A robot's first axis turns 180° each way, and a fixed stop would rob it of part of that. This lever lets a pin under the turret pass centre from either side, then stops it 3° later. Positions are from the lever's pivot, seen from the front.

- Pivot: a fixed 22 mm sleeve, 21 mm long between base and washer.
- Pin: 25 mm thick, upright, on a 190 mm radius about the robot's axis. Its lower end is 67 mm above the pivot, the turret's underside 97 mm.
- Two polyurethane buffers, 50 mm in diameter, at 59.4 mm to each side and 37 mm up.
- The base's foot lies 76 mm below.
- The pin pushes with 13 kN at the drive's peak torque.
- The lever must return upright by itself, without a spring.
- 200 a year.

Gravity is the return spring: the tail below the pivot spreads to 84 mm and outweighs the head.

At the stop the pin is 190 × sin 3° = 9.9 mm past centre. With a 14 mm head radius, 80 mm above the pivot, the lever leans 27° and its shank lies against a buffer 60 mm from the pivot. Backing it this close under the head leaves only 20 mm to bend: 13 kN × cos 27° × 20 mm = 231 N m. The 22 × 20 mm shank then sees about 157 MPa, axial force included.

It is flame-cut from 20 mm tempered 42CrMo4 plate, then drilled 22.5 mm for a free fit on the sleeve, with 1 mm of end play. Hollow radii join shank, head and hub.

Upright, the head ends 3 mm below the turret. The tail's 72 mm swing clears the foot.

The part in CadQuery (millimetres):

```python
"""Stop lever."""

import math
import cadquery as cq

STOP_LEVER_T = 20
PIVOT_D = 22
STOP_HEAD = (0, 80, 14)
STOP_SHANK = 11
STOP_FLANK = [(-STOP_SHANK - 6, 67, -6), (-STOP_SHANK - 20, 36, -20), (0, 0, 26), (-30, -52, 12)]
STOP_LEVER = [STOP_HEAD, *STOP_FLANK, *((-u, v, r) for u, v, r in STOP_FLANK[::-1])]


def strands(outline):
    """The straight runs of an outline, each from one circle to the next."""
    runs = []
    for (u0, v0, r0), (u1, v1, r1) in zip(outline, [*outline[1:], outline[0]]):
        heading = math.atan2(v1 - v0, u1 - u0) - math.asin((r1 - r0) / math.hypot(u1 - u0, v1 - v0))
        x, y = math.sin(heading), -math.cos(heading)
        runs.append(((u0 + x * r0, v0 + y * r0), (u1 + x * r1, v1 + y * r1)))
    return runs


def sketch(outline):
    runs = strands(outline)
    drawn = cq.Workplane("XY").moveTo(*runs[0][0])
    for (_, end), (onward, _) in zip(runs, [*runs[1:], runs[0]]):
        drawn = drawn.lineTo(*end).tangentArcPoint(onward, relative=False)
    return drawn.close()


def make_stop_lever():
    return (
        sketch(STOP_LEVER)
        .extrude(STOP_LEVER_T)
        .faces(">Z")
        .workplane(origin=(0, 0, 0))
        .hole(PIVOT_D + 0.5)
    )


result = make_stop_lever()
```
